Ten cables pass down through the hollow reducer of a robot's base, and they must never touch its fast input tube. Measure down from the top of the reducer's slow output, which has a 29 mm bore for the first 8 mm and two M3 threads on a 46 mm circle. Below that the input tube, also 29 mm inside, turns at up to 4,300 rpm and ends at 67.5 mm. A pulley bolted to it narrows to 28 mm, and its screw heads reach 73.5 mm. The bundle is 14 mm thick, and plugs of 12 × 13 mm are threaded through one by one beside its loose leads. Above the output there is a 60 mm round recess, 8 mm deep. Build rate is 120 a year.

The cables need a smooth, slow-turning liner with a thin wall. Acetal is slippery, insulates and turns cleanly, so the sleeve is turned from bar and drilled.

It is 27 mm outside and 24 inside. That leaves 1 mm to the spinning tube but only 0.5 mm to the pulley's lip, which is the tight spot. A pilot 28.9 mm across and 6 mm long therefore centres the sleeve in the output's bore, where nothing turns fast. Below the pilot it hangs free.

It ends at 75.5 mm, 2 mm past the pulley's screw heads, so a sagging cable can't catch them. A 56 mm flange, 3 mm thick, lies on the output under two M3 screws. The top mouth flares by 2 mm all round, where the cables bend away, and the lower edge is broken.

The part in CadQuery (millimetres):

```python
"""J1 sleeve."""

import cadquery as cq

CLEAR = {3: 3.4, 4: 4.5, 5: 5.5, 6: 6.6, 8: 9.0}
LEAD = 0.5  # half the height of the taper under the pilot


class HOLLOW_25:
    face = 38
    spigot = 60
    bore = 29
    tail = 25.5
    sleeve = 27
    way = 24
    guard = 8
    sleeve_circle = 46


SPIGOT_LONG = 4

EDGE = 0.3
MOUTH = 2  # the top mouth flares by this much where the cables leave it
SLEEVE_FLANGE = 3
SLEEVE_PILOT, SLEEVE_PLAY = 6, 0.1  # a pilot in the output's bore centres the sleeve in the input tube


def sleeve_outline(unit):
    """From the tube's end to the flange's back; z = 0 is the top of the reducer's output, and depths below it are negative. It keeps the harness off the fast input tube and the pulley's screws."""
    tube, rim, end = unit.sleeve / 2, unit.spigot / 2 - 2, -(SPIGOT_LONG + unit.face + unit.tail + unit.guard)
    pilot = (unit.bore - SLEEVE_PLAY) / 2
    return [(tube - EDGE, end), (tube, end + EDGE), (tube, -SLEEVE_PILOT - 2 * LEAD), (pilot, -SLEEVE_PILOT), (pilot, 0), (rim, 0), (rim, SLEEVE_FLANGE)]


unit = HOLLOW_25

line = sleeve_outline(unit)
way, end = unit.way / 2, line[0][1]
bore = [(way + MOUTH, SLEEVE_FLANGE), (way, SLEEVE_FLANGE - MOUTH), (way, end + EDGE), (way + EDGE, end)]

sleeve = (
    cq.Workplane("XZ")
    .polyline(line + bore)
    .close()
    .revolve(360, (0, 0, 0), (0, 1, 0))
    .faces(">Z")
    .workplane(origin=(0, 0, SLEEVE_FLANGE))
    .polarArray(unit.sleeve_circle / 2, 0, 360, 2)
    .hole(CLEAR[3], SLEEVE_FLANGE)
)

result = sleeve
```
